At the front corner of a robot vacuum a small brush sweeps dirt in from the wall, and this part carries its three nylon tufts. Heights are from the floor, distances from the upright shaft. The shaft ends in a hexagon, 8 mm across flats, 7 mm up, with a thread for a 2.2 mm screw from below. The hexagon starts 11.6 up, at a round shoulder 10 mm across, which the hub seats against. The gearbox's boss round it ends 11.9 up, and the belly, 8.5 up, has a 24.4 mm hole. The tufts are 2.2 mm thick, sweep a radius of 86 mm, and must press on the floor by their own bend. Speed is 150 rpm, and a jam gives 0.12 N m, possibly on one tuft. Hair and grit surround it. The need is 60,000 a year, and owners replace it when worn.

PA6 survives knocks from chair legs, and moulding gives the hexagon for nothing. The socket is 8.15 mm across and 4.7 mm deep; it takes the torque, and the screw, sunk in the underside, only holds the hub on.

The hub is 23 mm across and rises into the belly's hole with 0.7 mm all round, which keeps most hair off the shaft. A hair is under 0.1 mm thick, so some still creeps in, and the owner must take the hub off now and then to clear it. An annular groove from above keeps its walls even.

Three arms point 8 degrees down. Straight tufts would end about 4 mm below the floor, so they bend and press on it. The arms end at radius 24 and hold each tuft in a glued hole about 8 mm deep. If one tuft takes the whole jam, its tip sees 0.12 / 0.086 = 1.4 N. At the arm's root that makes 1.4 x 74.5 = 104 N mm on a 3.2 mm round section, about 32 MPa, which PA6 bears. The mould parts on a cone through the arms, and the sloping holes are drilled afterwards, which saves three slides.

The model, in build123d:

```python
"""Side brush hub."""

from math import cos, radians, sin
from build123d import *

DRAFT = 0.6
ADD = Mode.ADD
CUT = Mode.SUBTRACT


def polar(r, angle, centre=(0, 0)):
    return centre[0] + r * cos(radians(angle)), centre[1] + r * sin(radians(angle))


HEX_AF = 8
SIDE_HUB_Z = (3.4, 11.6)
SMALL = (1.75, 2.5, 5)


def outline(*points, r=0):
    """A polygon with corners of radius r; a point's third number is its own radius."""
    with BuildSketch() as s:
        Polygon(*[p[:2] for p in points], align=None)
        for p in points:
            if radius := (p[2] if len(p) > 2 else r):
                fillet(s.vertices().sort_by_distance((p[0], p[1], 0))[0], radius)
    return s.sketch


def discs(centres, d):
    with BuildSketch() as s:
        with Locations(*[tuple(c) for c in centres]):
            Circle(d / 2)
    return s.sketch


def disc(d, centre=(0, 0)):
    return discs([centre], d)


def hexagon(across_flats, r=0):
    with BuildSketch() as s:
        RegularPolygon(across_flats / 2, 6, major_radius=False)
        if r:
            fillet(s.vertices(), r)
    return s.sketch


def prism(sketches, start, end, draft=DRAFT, along="z"):
    """Sketches drawn out from start to end, shrinking by the draft. Along x they lie in (y, z), along y in (x, z)."""
    plane, way = {"z": (Plane.XY, 1), "x": (Plane.YZ, 1), "y": (Plane.XZ, -1)}[along]
    length, solids = way * (end - start), []
    for sketch in sketches if isinstance(sketches, list) else [sketches]:
        for face in sketch.faces():
            solid = Solid.extrude(face, (0, 0, length))
            if draft:
                sides = [f for f in solid.faces() if abs(f.normal_at().Z) < 0.01]
                solid = solid.draft(sides, Plane((0, 0, 0), z_dir=(0, 0, length)), draft)
            solids.append(plane.offset(way * start) * solid)
    return solids


def pad(sketches, start, end, draft=DRAFT, along="z", mode=ADD):
    add(prism(sketches, start, end, draft, along), mode=mode)


def pocket(sketches, mouth, bottom, draft=DRAFT, along="z"):
    pad(sketches, mouth, bottom, draft, along, CUT)


def holes(centres, d, start, end, along="z"):
    pocket(discs(centres, d), start, end, 0, along)


def revolved(*profile):
    """The solid that a profile of (radius, z) points sweeps round z."""
    return Solid.revolve(Plane.XZ * outline(*profile).face(), 360, Axis.Z)


def turn(*profile, at=((0, 0),), mode=ADD):
    solid = revolved(*profile)
    add([Pos(x, y) * solid for x, y in at], mode=mode)


SIDE_HUB_R, TUFT_R, TUFT_Z, TUFT_D, TUFT_SLOPE, TUFT_ANGLES = 11.5, (16, 24), 6.2, 2.2, 8, (85, 205, 325)


def tuft_axis(r, angle=0):
    """The place on an arm's axis at that radius; its z runs outward and down."""
    level, fall = polar(1, -TUFT_SLOPE)
    return Plane((*polar(r, angle), TUFT_Z + (r - SIDE_HUB_R) * fall / level), z_dir=(*polar(level, angle), fall))


drilled = True

low, high = SIDE_HUB_Z
root, mouth = TUFT_R
with BuildPart() as p:
    turn((0, low), (7, low), (SIDE_HUB_R, TUFT_Z), (SIDE_HUB_R - 0.1, high - 0.5), (10, high - 0.5), (9.9, TUFT_Z + 1), (6.4, TUFT_Z), (6.2, high), (0, high))
    rim = prism(disc(2 * mouth), 0, high, 0)[0]
    add([tuft_axis(10.6, a) * Solid.make_cone(1.6, 2, mouth - 9) & rim for a in TUFT_ANGLES])
    if drilled:
        bore = revolved((0, -0.65), (TUFT_D / 2, 0), (TUFT_D / 2, 10), (0, 10))
        add([tuft_axis(root, a) * bore for a in TUFT_ANGLES], mode=CUT)
    pocket(hexagon(HEX_AF + 0.15), high, low + 3.5)
    holes([(0, 0)], SMALL[1], low, high)
    holes([(0, 0)], 4.8, low, low + 1.9)

result = p.part
```
